- Closes and stiffens the front edge of a tilting load deck, and carries lamps and a tilt sensor.
- Datum: the deck's top on the centre line; x to the right seen from the front, z up.
- Deck sheet: to x = ±610 mm. Three 60 mm square tubes end against this part at x = 0 and ±370, their tops at z = −4.
- Lamps at (±311, −128): M5 screws 30 mm to each side, a 12 mm plug in the middle.
- Tilt sensor at (470, −82): M5 on 60 × 40 mm, 12 mm plugs at its centre and 18 mm to the right. Its cover: M5 on 114 × 104 mm.
- A side guard slopes down from (−620, 0) at 47° for 205 mm; M6 screws at (−636, −40) and (−722, −131).
- Cables are tied at (±200, −90).
- Below z = −225 it would hit a lid when the deck pitches.
- Outdoors. 100 a year.

One sheet can close the tubes, hold the electrics and end the side guard, so I cut all of it from 4 mm S235 and weld it to deck and tubes.

The face is 205 mm deep, which takes in the lamps and the sensor's cover and stays 20 mm above the limit. A free edge almost 1.4 m long would flutter, so the bottom is folded back under the deck by 39 mm. On the left the outline follows the guard's 47° slope, and the guard's end flange screws to it.

The lamps' plugs pass through 22 mm holes. The sensor's two plugs share one slot of that width. Pairs of 8 mm holes take the cable ties, so no clips are needed. Four slanted 22 mm slots and two spare 7 mm holes complete the face. It is powder coated after welding.

CAD program (CadQuery, mm):

```python
"""Front end frame, drawn flat as seen from the front: x to the right, y up with the deck's top at y = 1200, z toward the viewer; its back, at z = 0, meets deck and tubes."""

from math import atan2, cos, degrees, hypot, radians, sin
import cadquery as cq

BEND_R = {2: 2, 3: 4, 4: 5, 6: 8}  # inside radius for each thickness of sheet
CLEAR = {3: 3.4, 4: 4.5, 5: 5.5, 6: 7, 8: 9, 10: 11, 12: 13.5, 16: 17.5}
DECK_X, DECK_Z, DECK_T, FRAME_Z = 610, 1200, 4, 995
WING_X, WING_SLOPE, WING_L = -620, 47, 205  # the end frames' wing, on the left only
DECK_LAMP_X, DECK_LAMP_Z, LEVEL_BOX_AT = 311, 1072, (470, 1118)
LEVEL_OUT = 18
SPARE_SCREWS = [(-519, 1168), (-519, 1040)]  # they close spare holes in the front end frame
FEET = {"level": (60, 40), "lamp": (60, 0), "box": (114, 104)}
TIES = {"Front end frame": {"right": (200, 1110, 0), "left": (-200, 1110, 0)}}


def polar(r, angle, centre=(0, 0)):
    return centre[0] + r * cos(radians(angle)), centre[1] + r * sin(radians(angle))


def feet(unit, at=(0, 0)):
    """The screw pattern of a bought unit."""
    return sorted({(at[0] + i * FEET[unit][0] / 2, at[1] + j * FEET[unit][1] / 2) for i in (-1, 1) for j in (-1, 1)})


def holes(d, points):
    return cq.Workplane("XY").pushPoints(points).circle(d / 2).extrude(DECK_T)


def slot(a, b, width):
    length, angle = hypot(b[0] - a[0], b[1] - a[1]), degrees(atan2(b[1] - a[1], b[0] - a[0]))
    return (
        cq.Workplane("XY")
        .center((a[0] + b[0]) / 2, (a[1] + b[1]) / 2)
        .slot2D(length + width, width, angle)
        .extrude(DECK_T)
    )


def tie_bridges(piece):
    """Two holes for each cable tie, one on each side of the loom."""
    return holes(8, [polar(8, angle + turn, (u, v)) for u, v, angle in TIES[piece].values() for turn in (-90, 90)])


def wing_point(along, below=0):
    """A point on the end frames' sloping wing."""
    return polar(below, WING_SLOPE - 90, polar(along, 180 + WING_SLOPE, (WING_X, DECK_Z)))


def guard_screws():
    return [wing_point(along, 15) for along in (40, WING_L - 40)]


r = BEND_R[DECK_T]
tip, z = wing_point(WING_L), FRAME_Z + DECK_T + r

frame = (
    cq.Workplane("XY")
    .polyline([(tip[0] + 12, z), (DECK_X, z), (DECK_X, DECK_Z), (WING_X, DECK_Z), tip, (tip[0], z + 20)])
    .close()
    .extrude(DECK_T)
    .edges("|Z and >X and >Y")
    .fillet(9)
)

frame = (
    frame.cut(holes(CLEAR[6], guard_screws()))
    .cut(slot((-572, 1165), (-534, 1072), 22))
    .cut(slot((-466, 1165), (-498, 1100), 22))
    .cut(slot((-416, 1122), (-444, 1072), 22))
    .cut(slot((72, 1122), (56, 1076), 22))
    .cut(holes(CLEAR[6], SPARE_SCREWS))
)
for s in (-1, 1):
    frame = frame.cut(holes(22, [(s * DECK_LAMP_X, DECK_LAMP_Z)]))
    frame = frame.cut(holes(CLEAR[5], feet("lamp", (s * DECK_LAMP_X, DECK_LAMP_Z))))
frame = (
    frame.cut(slot(LEVEL_BOX_AT, (LEVEL_BOX_AT[0] + LEVEL_OUT, LEVEL_BOX_AT[1]), 22))
    .cut(holes(CLEAR[5], feet("level", LEVEL_BOX_AT)))
    .cut(holes(CLEAR[5], feet("box", LEVEL_BOX_AT)))
    .cut(tie_bridges("Front end frame"))
)

# flange along the lower edge, folded to the back
flange = (
    cq.Workplane("YZ", origin=(tip[0] + 12, 0, 0))
    .moveTo(z, 0)
    .lineTo(z, DECK_T)
    .threePointArc(polar(r + DECK_T, 135, (z, -r)), (FRAME_Z, -r))
    .lineTo(FRAME_Z, -r - 30)
    .lineTo(FRAME_Z + DECK_T, -r - 30)
    .lineTo(FRAME_Z + DECK_T, -r)
    .threePointArc(polar(r, 135, (z, -r)), (z, 0))
    .close()
    .extrude(DECK_X - tip[0] - 12)
)

result = frame.union(flange)
```
